A delivery robot's lid needs a left front corner that closes the body's outline and houses a sideways radar round the hinge. Measured from the middle of the hinge axis, the lid's arm offers an upright face 117 mm to the left, with two M4 threads 45 and 60 mm behind the axis and 36 mm below it; the arm's hub, 46 mm across with a stop lug that reaches 30.5 mm from the axis, and its screwed-on flange reach 122 mm, and the radar's round cover, 48 mm with a 3 mm key on top, plugs in at 146 mm and is locked from below by a clip 57 mm wide. The fixed turret ends at 107 mm, and the hinge's fixed stop, which reaches 29 mm from the axis, at 117 mm. The nose's edge lies 14 mm ahead, but 38 mm ahead up to 147.5 mm from the middle, where it is notched for the radar's housing. The lid's skin starts 75 mm behind, and the outside must run on between those two skins, about 255 mm from the middle. Behind the turret the corner must also run in to the middle, where it meets its right-hand twin; its edge there, 38 mm behind the axis, shuts on the turret's foam seal. It swings 90° with the lid, carries only the radar and knocks, lives outdoors, and is needed 150 times a year.

Two curved skins, a round housing and a screw face in one light piece call for moulding. ASA keeps its surface outdoors, and an aluminium tool suits the number.

The wall is 2.5 mm. A 68 mm knuckle on the hinge axis surrounds the arm's hub, so it turns in place as the lid opens. It is open below, which lets the clip in and the core out. A 4 mm chamfer breaks its outer end.

An upright rib lies flat on the arm's face and takes both screws. It is 2 mm thick at its free edge and thickens toward the skin for draft; a thinner cross web braces it. At the skin the rib is 2.6 to 2.8 mm thick, more than the wall, and the web up to 2.1 mm, so each leaves a sink line on the outside. Cut to 60% of the wall there, the rib would be only about 1 mm thick at the screws and the web 0.8 mm at its free edge; so the tool's outer face is grained instead, 0.05 mm deep, which doesn't fill the lines but masks them. Such a grain wants about 3° of draft. The top and the rounded shoulder, where the lines lie, have over 20°; the flank has only 2.2° and the knuckle's end 1°, so the grain fades out above the flank and stops at the knuckle. The right-hand twin's designer is asked for the same grain, since the two tops meet in the middle. Rib roots have R1.2 and the knuckle's root R1.5, to keep notches out of the corners.

The front and rear edges have 0.7° of draft. The cover's hole, its key's notch and the screw holes are drilled in a jig, since they lie across the tool's draw.

CAD program (CadQuery, mm):

```python
"""Left shoulder, in the robot's frame: x to its left, y to its tail, z up. The middle of the hinge axis lies at (0, -202, 566)."""

import math
import cadquery as cq

SEAM_Z = 478
JOINT_Y = -127
LID_FRONT_Y = -216
MOULD_WALL = 2.5
MOULD_DRAFT = 0.7
SEAM_GAP = 1
LID_GAP = 2
TRIM_GAP = 0.3
CORNER_R = 1.5
RIB_ROOT_R = 1.2
SHOULDER_R = 55
NOSE_ROWS = [  # y, half width at the lid's seam, bottom, top, lower and upper corner radius
    (-95, 256.8, 116, 559, 130, 55), (-130, 256, 117, 554, 130, 55), (-170, 255, 119, 544, 130, 55), (-215, 254, 122, 531, 129, 55),
    (-260, 252.5, 128, 519, 124, 55), (-298, 250.5, 141, 509, 114, 55), (-325, 247, 159, 501, 101, 55), (-345, 241, 180, 492, 86, 54),
    (-359, 234, 199, 483, 74, 53), (-369, 226, 216, 474, 64, 52), (-374.5, 219, 228, 467, 56, 51), (-377, 212, 238, 460, 50, 49)]
HINGE_Y = -202
HINGE_Z = 566
BARREL_X = 107
POD_D = 68
POD_X = 146
POD_CAP_D = 48
POD_INNER_X = BARREL_X + SEAM_GAP
TURRET_NOTCH_Y = -164
LID_ARM_X = 109
LID_ARM_T = 8
LID_ARM_Z = 521
POD_KEY_D = 3
SHOULDER_SCREWS, SHOULDER_RIB_T = [(-157, 530), (-142, 530)], 2.2
CLEAR = {3: 3.4, 4: 4.5, 5: 5.5, 6: 6.6, 8: 9}


def tan(degrees):
    return math.tan(math.radians(degrees))


def distance(shape, point):
    return shape.distance(cq.Vertex.makeVertex(*point))


def roots(body, *features):
    """The edges along which a feature runs into a lofted wall."""
    skins = [feature.shells().val() for feature in features]
    return body.edges("%BSPLINE").filter(
        lambda e: all(distance(skin, e.positionAt(0.5).toTuple()) < 0.01 for skin in skins)
    )


LINER_Z = SEAM_Z + LID_GAP


def barrel_outline(d, x, draft=2 * MOULD_DRAFT):
    """A barrel on the hinge's axis; its skirt runs down from the widest line with draft"""
    r, drop = d / 2, SEAM_Z - HINGE_Z
    foot = r - drop * tan(draft)
    side, rise = r * math.cos(math.radians(draft)), r * math.sin(math.radians(draft))
    return (
        cq.Workplane("YZ", origin=(x, HINGE_Y, HINGE_Z))
        .moveTo(side, rise)
        .threePointArc((0, r), (-side, rise))
        .lineTo(-foot, drop)
        .lineTo(foot, drop)
        .close()
    )


def shoulder_form(wall=0):
    """The nose's top, with its sides leaning in as the lid's do."""
    low, lean = SEAM_Z - 40, tan(1.2)
    sections = []
    for y, half, _, top, _, _ in NOSE_ROWS[:5]:
        section = cq.Wire.makePolygon(
            [
                cq.Vector(-20, y, low),
                cq.Vector(half - wall + (SEAM_Z - low) * lean, y, low),
                cq.Vector(half - wall - (top - SEAM_Z) * lean, y, top - 1.03 * wall),
                cq.Vector(-20, y, top - 1.03 * wall),
            ],
            close=True,
        )
        corner = [v for v in section.Vertices() if v.X > 0 and v.Z > SEAM_Z]
        sections.append(section.fillet2D(SHOULDER_R - wall, corner))
    return cq.Workplane(obj=cq.Solid.makeLoft(sections))


def shoulder_plan():
    """What a shoulder takes of the top; its front and rear edges have draft."""
    front, rear, height = LID_FRONT_Y + LID_GAP, JOINT_Y - SEAM_GAP, 150
    lean = height * tan(MOULD_DRAFT)
    notch = (
        cq.Workplane("XY")
        .box(POD_INNER_X, TURRET_NOTCH_Y + 300, 300, centered=False)
        .translate((0, -300, 400))
    )
    return (
        cq.Workplane("YZ", origin=(TRIM_GAP, 0, 0))
        .polyline([(front, LINER_Z), (rear, LINER_Z), (rear + lean, LINER_Z + height), (front - lean, LINER_Z + height)])
        .close()
        .extrude(280)
        .cut(notch)
    )


def pod_room():
    return (
        barrel_outline(POD_D - 2 * MOULD_WALL, POD_INNER_X - 1)
        .extrude(POD_X - POD_INNER_X + 1 - MOULD_WALL)
        .faces(">X")
        .edges("not <Z")
        .chamfer(2.5)
    )


def pod_form():
    return (
        barrel_outline(POD_D, POD_INNER_X)
        .extrude(POD_X - POD_INNER_X)
        .faces(">X")
        .edges("not <Z")
        .chamfer(4)
    )


def shoulder_moulding():
    """The lid's black front corner, with its knuckle; a rib is screwed to the lid's arm. It leaves the mould a degree outward of upright."""
    arm, foot, web = LID_ARM_X + LID_ARM_T, LID_ARM_Z + 2, JOINT_Y - 5

    # the tool's grain, 0.05 deep on the top and the rounded shoulder, masks their sink lines
    rib_length = (
        cq.Workplane("YZ")
        .polyline([(TURRET_NOTCH_Y, foot), (web + 0.7, foot), (web + 1.2, foot + 40), (TURRET_NOTCH_Y - 0.5, foot + 40)])
        .close()
        .extrude(300)
    )
    cross_rib = (
        cq.Workplane("YZ", origin=(arm, 0, 0))
        .polyline([(web - 0.7, foot), (web + 0.7, foot), (web + 1.2, foot + 40), (web - 1.2, foot + 40)])
        .close()
        .extrude(150)
    )
    ribs = (
        cq.Workplane("XZ", origin=(0, JOINT_Y, 0))
        .polyline([(arm, foot), (arm + SHOULDER_RIB_T - 0.2, foot), (arm + SHOULDER_RIB_T + 1, foot + 40), (arm, foot + 40)])
        .close()
        .extrude(42)
        .intersect(rib_length)
        .union(cross_rib)
        .intersect(shoulder_form(1))
    )

    form, pod = shoulder_form(), pod_form()
    shoulder = (
        form.intersect(shoulder_plan())
        .union(pod)
        .cut(shoulder_form(MOULD_WALL))
        .cut(pod_room())
    )
    shoulder = roots(shoulder, pod, form).fillet(CORNER_R).union(ribs)
    crotch = shoulder.edges().filter(
        lambda e: distance(e, (arm + SHOULDER_RIB_T, web - 1, foot + 10)) < 0.5
    )
    return roots(shoulder, ribs).add(crotch).fillet(RIB_ROOT_R)


POD_KEY = (POD_X, HINGE_Y, HINGE_Z + POD_CAP_D / 2)

key_hole = cq.Workplane("YZ", origin=POD_KEY).circle(POD_KEY_D / 2).extrude(-6)  # for the cap's key
cap_hole = cq.Workplane("YZ", origin=(POD_X, HINGE_Y, HINGE_Z)).circle(POD_CAP_D / 2).extrude(-6)
screw_holes = (
    cq.Workplane("YZ", origin=(LID_ARM_X + LID_ARM_T, 0, 0))
    .pushPoints(SHOULDER_SCREWS)
    .circle(CLEAR[4] / 2)
    .extrude(4)
)

result = shoulder_moulding().cut(key_hole).cut(cap_hole).cut(screw_holes)
```
